- Two of these lie face to face under a toy crane's deck. They pass the push of a water cylinder from a crank pin to the crane's column.
- Datum: the slewing axis, with x and y square to it.
- Column: two tenons come down through both arms, each 9 mm along x and 3 mm along y, centred at y = ±16.4 mm.
- An M6 screw on the axis clamps the stack.
- Crank pin: a 5 mm expanding rivet, parallel to the axis, at x = 8.9, y = 24.4 mm (26 mm radius). It grips 9 to 10 mm in all, of which the cylinder's eye and its play take 3.4 mm.
- Worst load: 50 N on the pin, 1.8 mm below the pair of arms, with the crane against its stop. That is 0.92 N m about the axis.
- Pressed on by hand; indoors.
- 40,000 a year.

The load acts mainly in the plane of a flat plate, so the arm is laser-cut from 3 mm plywood. Two make 6 mm, which with the eye's 3.4 mm gives 9.4 mm, inside the rivet's grip.

A bar 14 mm wide and 46.8 mm long joins the two tenon holes. These are cut 0.08 mm tight, so the crank has no lost motion on the column, and 2.5 mm of wood remains beside each. The screw hole is 6.2 mm.

From one tenon hole a 12 mm wide lug runs out to the pin. Its 5.1 mm hole keeps about 3.4 mm of wood around it. The push lies below both arms and tips the pin, so the lower arm takes about 50 × 6.3 / 3 = 105 N: 105 / (5.1 × 3) = 6.9 MPa of bearing pressure.

Together the arms pass on 0.92 N m. Over the 32.8 mm between the tenons that is 28 N on each tenon, besides the thrust itself.

The part in build123d (millimetres):

```python
"""Crank arm."""

from math import cos, radians, sin
from build123d import *

PLY = 3  # birch; set to the measured thickness of each lot, which sizes every slot
GRIP = 0.08  # interference of every slot, mortise and tight hole; the plywood needs no glue
SLOT = PLY - GRIP
SLEW_ENDS = (-25, 65)  # the crane's two stops, in degrees of slew; their middle sets the crank pin's angle
SLEW_MIDDLE = sum(SLEW_ENDS) / 2
CRANK_R = 26
ARM_W = 14
ARM_EYE_D = 12
RIVET_HOLE = 5.1
CRANK_TENON_W = 9
BOOM_GAP, BOOM_PLAY = 23, 0.4
BOOM_Y = (BOOM_GAP + PLY) / 2
COLUMN_Y = BOOM_Y + PLY + BOOM_PLAY
SCREW_HOLE = 6.2


def polar(length, angle):
    return Vector(length * cos(radians(angle)), length * sin(radians(angle)))


CRANK_PIN = polar(CRANK_R, 90 - SLEW_MIDDLE)


def mortise(width, rotation=0):
    """Cuts the tight hole for a tenon of that width."""
    Rectangle(width - GRIP, SLOT, rotation, mode=Mode.SUBTRACT)


def hole(d):
    Circle(d / 2, mode=Mode.SUBTRACT)


root = Vector(0, COLUMN_Y)
reach = CRANK_PIN - root
with BuildPart() as part:
    with BuildSketch():
        RectangleRounded(ARM_W, 2 * COLUMN_Y + ARM_W, ARM_W / 3)
        SlotCenterPoint(root + reach / 2, CRANK_PIN, ARM_EYE_D)
        hole(SCREW_HOLE)
        with Locations(CRANK_PIN):
            hole(RIVET_HOLE)
        with Locations((0, -COLUMN_Y), (0, COLUMN_Y)):
            mortise(CRANK_TENON_W)
    extrude(amount=PLY)

result = part.part
```
